Under the deck of our carrier, a rib runs across the machine at the rear and passes the deck's load to the chassis. Please design it. Measure y from the machine's middle.

The deck's rim has its inner faces at y ±421 and is 40 deep; the rib has to end up level with it, above and below. Two tapped post caps, 40 square, take an M12 screw each at y ±107. Two steel horns, 8 thick and 50 long in the driving direction, also support it from below, their outer faces at y ±278. The screws, with 24 mm washers, are put in from above through 32 mm holes in the deck sheet, and rain comes in the same way.

At worst, a payload on the rear corner presses with 3.9 kN at y = 375. Lengthwise ribs are welded against both sides. 300 a year.

With its depth set at 40 by the rim, the rib gets its strength from width and wall. I use 50 x 40 x 3 tube in S235, sawn to 842 to fit between the rim's faces. The 50 mm width matches the horns' length.

The worst bending is outside a horn: 3,900 x (375 - 278) = 378 N m. On a section modulus of about 5,800 mm³ that is 65 MPa, against a yield of 235.

Each screw clamps only the tube's lower wall, so tightening can't crush the section. The lower hole is 13.5 and the upper one 32, in line with the deck's, so that washer, head and socket pass down inside.

Rain follows the same way in, so there is an 8 mm drain in the lower wall near each end, at y ±396. All holes are drilled in one jig.

CAD program (OpenSCAD, mm):

```openscad
// Rear rib.

$fn = 96;

DRAIN_D = 8;
DECK_W = 850;
RIM_H = 40;
RIM_T = 4;
DECK_HOLE_D = 32;
REAR_HOLES = [-346, 107];
CROSS_RIB_W = 50;
CROSS_RIB_WALL = 3;
CLEAR_12 = 13.5;
SIDES = [-1, 1];  // right, left
CROSS_RIB_L = DECK_W - 2 * RIM_T;
RIB_DRAINS = CROSS_RIB_L - 50;
eps = 0.1;

function tube_radius(wall) = 1.5 * wall;

module rounded_rectangle(w, h, r) {
    offset(r = r)
        square([w - 2 * r, h - 2 * r], center = true);
}

module box_section(w, h, wall) {
    difference() {
        rounded_rectangle(w, h, tube_radius(wall));
        rounded_rectangle(w - 2 * wall, h - 2 * wall, tube_radius(wall) - wall);
    }
}

module across(span) {
    for (s = SIDES)
        translate([0, s * span / 2, 0])
            children();
}

hole_y = REAR_HOLES[1];

difference() {
    rotate([90, 0, 0])
        linear_extrude(height = CROSS_RIB_L, center = true)
            box_section(CROSS_RIB_W, RIM_H, CROSS_RIB_WALL);

    across(2 * hole_y) {
        cylinder(d = CLEAR_12, h = RIM_H + 2 * eps, center = true);
        cylinder(d = DECK_HOLE_D, h = RIM_H);  // the socket passes here
    }

    across(RIB_DRAINS)
        translate([0, 0, -RIM_H / 2])
            cylinder(d = DRAIN_D, h = 4 * CROSS_RIB_WALL, center = true);  // for rain that comes in by the deck's holes
}
```
